This part closes the rear of a servo housing at 300 m in sea water (3.0 MPa, proof 4.5 MPa); 400 are needed a year. Measured in mm from the output axis (right, up), it drops flush into a recess 37.8 wide, from −40.9 to 19.9, 8 deep with 1.6 corner radii, onto a ledge round an opening bounded by 9 mm arcs centred at (±6, 5) and (±1.5, −28), where six M2.5 screws from the front, at (±16, 16.8), (±16, −23.2) and (±16, −37.8), reach 4.5 past the ledge. Outside, on the axis, it holds a knurled stub 8.06 across and 4.8 long that takes 40 N sideways; inside, a thermal pad 12 square, centred at (0, −20), needs a face level with the ledge, and a strut above +7.7 pushes outward with 240 N.

The water pushes inward with about 4.7 kN, so the ledge carries the load and the screws only close the seal. I mill the lid from 6061-T6 plate and hard anodise it against sea water. It is 37.6 × 60.6 × 8, with 0.1 of gap all round.

An O-ring groove, 2.1 wide and 1.1 deep, follows the opening 0.55 outside it and squeezes a 1.5 cord by 27%. The screw threads lie outside this groove and are blind, so they open no leak path.

A pocket 3.5 deep takes out weight but leaves a rib 11 wide for the stub and the pad, which overhangs it by 0.5 on either side, and full thickness under the strut. Beside the rib 4.5 mm remains. As a free strip 35 wide it sees about 125 MPa at the rib's edge, and 188 at proof, below the alloy's 275.

The stub's hole stops 5.8 deep and leaves 2.2 of metal, so the stub needs no seal.

The model, in build123d:

```python
"""Lid. Sits on the housing's ledge, where the water presses it home; z = 0 is its inner face."""

import math
from build123d import *

PITCH = {2: 0.4, 2.5: 0.45, 3: 0.5, 4: 0.7, 10: 1}
DRILL_POINT = 140
BREAK = 0.3
WIDTH = 40
HEIGHT = 63
AXIS_Z = 42
TOP_V = HEIGHT - AXIS_Z
MIDDLE_V = HEIGHT / 2 - AXIS_Z
CAVITY_R = 9
CAVITY_CORNERS = [(-1.5, -28), (1.5, -28), (6, 5), (-6, 5)]  # centres of its four round corners
LID_RIM, LID_GAP, LID_T, LID_R = 1.1, 0.1, 8, 1.6
LID_GROOVE_OFFSET = 0.55
LID_GROOVE_W = 2.1
LID_GROOVE_DEEP = 1.1
LID_POCKET_V, LID_POCKET_DEEP, LID_POCKET_R, LID_RIB_W = 7, 3.5, 2.2, 11  # the rib carries the idler's stub and the thermal pad
TIE_U, TIE_EDGE, TIE_ROW = 16, 4.2, 40
TIES = [(s * TIE_U, v) for v in (TOP_V - TIE_EDGE, TOP_V - TIE_EDGE - TIE_ROW, TIE_EDGE - AXIS_Z) for s in (-1, 1)]
LID_SCREW_D = 2.5
LID_THREAD = 5.3
STUB_D = 8
STUB_REAM_DEEP = 5.2
STUB_DRILL_DEEP = 5.8
BOARD_INSET = 0.5
PAD_W = 12
PAD_V = -20


def facing_down(z):
    """A face that looks toward -z, at height z; u and v keep their sense for symmetric patterns."""
    return Plane(origin=(0, 0, z), x_dir=(-1, 0, 0), z_dir=(0, 0, -1))


def rounded_outline(corners, radius):
    with BuildSketch() as outline:
        Polygon(*corners, align=None)
        offset(amount=radius)
    return outline.sketch


def cavity_outline(grow=0):
    return rounded_outline(CAVITY_CORNERS, CAVITY_R + grow)


def cavity_band(grow, low, high, corner=0):
    """The cavity's outline between two heights."""
    with BuildSketch() as band:
        add(cavity_outline(grow))
        with Locations((0, (low + high) / 2)):
            Rectangle(WIDTH, high - low, mode=Mode.INTERSECT)
        if corner:
            fillet([p for p in band.vertices() if min(abs(p.Y - low), abs(p.Y - high)) < 0.01], corner)
    return band.sketch


def body_outline(inset, corner):
    with BuildSketch() as outline:
        with Locations((0, MIDDLE_V)):
            RectangleRounded(WIDTH - 2 * inset, HEIGHT - 2 * inset, corner)
    return outline.sketch


def lid_pocket():
    """A U round the lid's rib."""
    with BuildSketch() as pocket:
        add(cavity_band(-BOARD_INSET, -AXIS_Z, LID_POCKET_V))
        with Locations((0, PAD_V - PAD_W / 2)):
            RectangleRounded(LID_RIB_W, HEIGHT, 1, align=(Align.CENTER, Align.MIN), mode=Mode.SUBTRACT)
        fillet(pocket.vertices().group_by(Axis.Y)[-1], LID_POCKET_R)
    return pocket.sketch


def turned(*profile):
    """A solid of revolution about z from (radius, z) corners."""
    with BuildPart() as solid:
        with BuildSketch(Plane.XZ):
            Polygon(*profile, align=None)
        revolve(axis=Axis.Z)
    return solid.part


def hole(*steps, mouth=0, point=False):
    """The room of a stepped hole that goes down from z = 0; each step is (diameter, depth)."""
    first, (last_d, last_depth) = steps[0][0] / 2, steps[-1]
    profile, top = [(0, 0), *([(first + mouth, 0)] if mouth else [])], mouth
    for d, depth in steps:
        profile += [(d / 2, -top), (d / 2, -depth)]
        top = depth
    return turned(*profile, (0, -last_depth - point * last_d / 2 / math.tan(math.radians(DRILL_POINT / 2))))


def tap_drill_depth(d, thread):
    return thread + 1.5 * PITCH[d] + 0.1


def tapped_hole(d, thread, mouth=0):
    return hole((d, thread), (d - PITCH[d], tap_drill_depth(d, thread)), mouth=mouth, point=True)


with BuildPart() as lid:
    extrude(body_outline(LID_RIM + LID_GAP, LID_R), LID_T)
    chamfer(lid.edges().group_by(Axis.Z)[0] + lid.edges().group_by(Axis.Z)[-1], BREAK)
    with BuildSketch():
        add(cavity_outline(LID_GROOVE_OFFSET + LID_GROOVE_W))
        add(cavity_outline(LID_GROOVE_OFFSET), mode=Mode.SUBTRACT)
    extrude(amount=LID_GROOVE_DEEP, mode=Mode.SUBTRACT)
    extrude(lid_pocket(), LID_POCKET_DEEP, mode=Mode.SUBTRACT)
    with Locations(facing_down(0)):
        with Locations(*TIES):
            add(tapped_hole(LID_SCREW_D, LID_THREAD), mode=Mode.SUBTRACT)
    with Locations((0, 0, LID_T)):
        add(hole((STUB_D, STUB_REAM_DEEP), (STUB_D - 0.2, STUB_DRILL_DEEP), mouth=BREAK), mode=Mode.SUBTRACT)

result = lid.part
```
